Cables run through the hollow foot of a robot. This part closes the foot from below, so that they can't hang out and hands stay off them. It is put on before the robot is bolted down, and comes off again only when the robot is lifted for repair.

Datum: the foot's axis and its standing face, heights upward.

- The foot has a round recess 410 mm across and 10 mm deep.
- In the recess, six bosses end at height 10 mm. They have M6 threads at radius 186 mm, at 30°, 90° and so on.
- Nothing may come below the standing face.
- Load: its own weight and a push of 50 N from the cables.
- Dry room with card dust; no seal is needed.
- 120 a year.

A flat disc is enough, laser-cut from 1.9 mm DC01 and powder-coated. It weighs 1.9 kg.

At 406 mm across it drops into the 410 mm recess with 2 mm to spare all round, and rests on the six bosses. Six 6.6 mm holes at radius 186 match their threads.

Depth decides the screws. Plate and M6 button heads take 1.9 + 3.3 = 5.2 mm of the 10 mm recess, so the heads stay 4.8 mm above the standing face.

The part in FreeCAD (millimetres):

```python
"""Bottom plate."""

import math
import FreeCAD as App
import Part
from FreeCAD import Vector

CLEARANCE = {6: 6.6}


def spaced(count, first=0):
    return [first + 360 * k / count for k in range(count)]


def polar(radius, angle):
    return radius * math.cos(math.radians(angle)), radius * math.sin(math.radians(angle))


BOTTOM_T, BOTTOM_SEAT = 1.9, 10
BOTTOM_BOLTS = [polar(186, a) for a in spaced(6, 30)]


def bottom_plate():
    z = BOTTOM_SEAT - BOTTOM_T
    plate = Part.makeCylinder(406 / 2, BOTTOM_T, Vector(0, 0, z))
    holes = [Part.makeCylinder(CLEARANCE[6] / 2, BOTTOM_T + 2, Vector(x, y, z - 1)) for x, y in BOTTOM_BOLTS]
    return plate.cut(holes)


result = bottom_plate()
Part.show(result)
```
